- Seats a plastic hose-chain clip on a robot arm's round tubes. One design must suit tubes of both 86 mm and 75 mm.
- A steel band, 9 × 0.8 mm, goes round the tube and draws this part down. The tube may not be drilled, and the band should not lie on it under this part.
- The clip's foot is flat, 29 × 15 mm, and takes two 2.9 mm tapping screws, 14 mm apart across the tube. They come from the tube's side; their heads are 2.4 mm high.
- The clip's foot lies 12 mm above the line where this part touches the tube.
- The chain pulls with up to 20 N in any direction, 30 mm above the foot.
- Indoors, wiped down; 6,000 a year.

A channel with its legs toward the tube stands on two edges, and so fits any diameter from 67 mm up; a smaller tube would reach the band. The 86 mm tube rises 2.3 mm between the legs, the 75 mm tube 2.6 mm. One piece serves both.

It is 30 mm wide, 20 mm long and 12 mm high, in 1.2 mm stainless sheet. The band passes through a 10 × 2.2 mm slot in each leg, 3 mm from the edge. So it crosses just above the tube, 0.4 mm clear on the smaller one, and pulls both legs down.

Two 3.2 mm holes take the clip's screws. Their heads lie inside the channel, 4.6 mm from the band.

A pull of 20 N at 42 mm makes 840 N mm. It tips the saddle most easily along the tube, where the legs reach only 10 mm from the middle. There 84 N of hold-down resists it, which a tightened band gives easily.

The outline, slots and holes are laser cut flat, and two bends finish the shape.

The model, in build123d:

```python
"""Clamp saddle. A channel, legs up. The strap passes through both legs, and draws them onto the tube."""

from build123d import *

POST_HOLE = 3.2
STRAP_LIFT = 3
STRAP_SLOT = (10, 2.2)
SADDLE_W, SADDLE_L, SADDLE_H, SADDLE_T = 30, 20, 12, 1.2
CLIP_SCREWS = 14

with BuildPart() as saddle:
    with BuildSketch(Plane.XZ):
        with Locations((0, SADDLE_H)):
            RectangleRounded(SADDLE_W, 2 * SADDLE_H, 2 * SADDLE_T)
            RectangleRounded(SADDLE_W - 2 * SADDLE_T, 2 * (SADDLE_H - SADDLE_T), SADDLE_T, mode=Mode.SUBTRACT)
            Rectangle(SADDLE_W, SADDLE_H, align=(Align.CENTER, Align.MIN), mode=Mode.SUBTRACT)
    extrude(amount=SADDLE_L / 2, both=True)
    with BuildSketch(Plane.YZ):
        with Locations((0, SADDLE_H - STRAP_LIFT)):
            Rectangle(*STRAP_SLOT, align=(Align.CENTER, Align.MAX))
    extrude(amount=SADDLE_W / 2, both=True, mode=Mode.SUBTRACT)
    with GridLocations(CLIP_SCREWS, 0, 2, 1):
        Hole(POST_HOLE / 2)

result = saddle.part
```
